Behind the suction mouth of our robot vacuum, crumbs flicked back by the brush roller escape under the frame. Please give me a lip that stops them.

The mouth is 172 mm long. Take its rear edge, on the flat underside of the ABS frame, as the datum. The floor is 3 mm below it when the frame is level, and the frame can sink another 0.7 mm. The roller is 38.4 mm across, its axis 14.5 mm ahead of the edge and 16.2 mm above it, and it throws dirt backward. Behind the edge the underside is free for 17 mm.

The robot also reverses, over tile joints and rug edges. The lip must not scratch wooden floors. Yearly need: 100,000.

A lip this close to the floor will touch it now and then, so it has to be rubber; a moulded rib on the frame would scratch. Its section is the same all along, so it is extruded and cut to the mouth's 172 mm, which needs only a cheap die.

The front face is upright and stands at the mouth's edge, to catch what the roller throws. It is 2.4 mm high. That leaves 0.6 mm to the floor; when the frame sinks fully, the lip brushes it by 0.1 mm. The roller's bristles pass 2.5 mm from the edge, so they don't wear it.

Behind a 0.8 mm flat the underside slopes up to 1 mm thickness at the back, so that joints and rug edges lift the lip when the robot reverses. The top is a plain strip 5 mm wide, which gives 860 mm² for glue and fits the free 17 mm easily.

CAD program (build123d, mm):

```python
"""Guard lip."""

from build123d import *

DRAFT = 1
MOUTH_W = 172


def outline(*corners, r=0):
    face = Face(Wire.make_polygon(corners))
    return face.fillet_2d(r, face.vertices()) if r else face


def drafted(face, z0, z1, draft=DRAFT, on=Plane.XY):
    """A prism that has the sketch's size at z0 and narrows toward z1."""
    solid = Solid.extrude(Pos(0, 0, z0) * face, (0, 0, z1 - z0))
    if draft:
        sides = [f for f in solid.faces() if abs(f.normal_at().Z) < 0.5]
        solid = solid.draft(sides, Plane((0, 0, z0), z_dir=(0, 0, z1 - z0)), draft)
    return on.location * solid


def across(face, x0, x1):
    """A sketch in y, z drawn out along x."""
    return drafted(face, x0, x1, 0, Plane.YZ)


LIP = [(0, 0), (0, -2.4), (0.8, -2.4), (5, -1), (5, 0)]

with BuildPart() as lip:
    add(across(outline(*LIP), -MOUTH_W / 2, MOUTH_W / 2))

result = lip.part
```
